A sweeper belt runs on drums, each built from two half tubes that something must join in the middle; 80 are needed a year. The tubes are 55 mm outside and 51 inside, with rubber on them up to 60 mm, and their facing ends are 24 mm apart. A 15 mm shaft runs through the drum and drives it from one end only, so up to 9 N m may cross the joint. The belt pulls with about 300 N, spread over nearly all of the 626 mm between the drum's ends. On its inside, at the drum's middle, it has a V-shaped guide, 10 mm wide at the belt, 6 at its tip and 6 high, which keeps it on track. Wet sand gets in.

The joint sits exactly where the belt's guide runs, so one turned piece can do both jobs. Its middle is 24 mm wide and 60 mm across, level with the rubber.

The groove is 12 mm wide at the mouth, 7.5 at the floor and 7 deep. That gives the guide about 1 mm on each side and 1 mm below, so the belt rests on the drum and not on its guide.

A spigot of 50.8 mm, 20 long, enters each tube with 0.1 mm all round for adhesive. At 9 N m the bond sees 354 N on 3,000 mm², about 0.12 MPa. The belt's pull loads it harder: the 23 N m of bending worked out below gives up to 23,500 / (π x 25.4² x 19) = 0.6 MPa along the spigot, reversed at every half turn. Epoxy on roughened, clean aluminium holds 10 MPa or more, and a tenth of that covers both, so no screws or pins are needed.

The 40 mm bore clears the shaft and saves weight. It leaves 3 mm under the groove. There the belt's pull gives 300 x 626 / 8 = 23 N m on 4,090 mm³, or 6 MPa. The part is turned from 6061-T6, from both ends.

The part in FreeCAD (millimetres):

```python
"""Drum centre. It joins the two halves; the belt's guide runs in its groove."""

import math
import FreeCAD as App
import Part
from FreeCAD import Vector

DRUM_D = 60
DRUM_WALL = 2
DRUM_TUBE, DRUM_CENTRE = 55, (24, 20, 40)  # under the lagging; between the two half tubes: width, spigots, bore
V_GROOVE = (12, 7.5, 7)


def polar(length, angle, start=(0, 0)):
    return start[0] + length * math.cos(math.radians(angle)), start[1] + length * math.sin(math.radians(angle))


def heading(a, b):
    return math.degrees(math.atan2(b[1] - a[1], b[0] - a[0]))


def half_section(*corners):
    """The half section of a turned piece from corners (diameter, z) or (diameter, z, chamfer)."""
    points, plain = [], [(c[0] / 2, c[1]) for c in corners]
    for k, corner in enumerate(corners):
        near = (plain[k - 1], plain[(k + 1) % len(plain)])
        points += [polar(corner[2], heading(plain[k], n), plain[k]) for n in near] if len(corner) > 2 else [plain[k]]
    return Part.Face(Part.makePolygon([Vector(x, 0, z) for x, z in points + points[:1]]))


DRUM_SPIGOT = DRUM_TUBE - 2 * DRUM_WALL - 0.2

width, spigot, bore = DRUM_CENTRE
mouth, floor, deep = V_GROOVE
half = [(DRUM_D - 2 * deep, floor / 2), (DRUM_D, mouth / 2), (DRUM_D, width / 2), (DRUM_SPIGOT, width / 2), (DRUM_SPIGOT, width / 2 + spigot, 1), (bore, width / 2 + spigot)]
section = half_section(*half, *((d, -z, *edge) for d, z, *edge in half[::-1]))
centre = section.revolve(Vector(0, 0, 0), Vector(0, 0, 1), 360)

result = centre
Part.show(result)
```
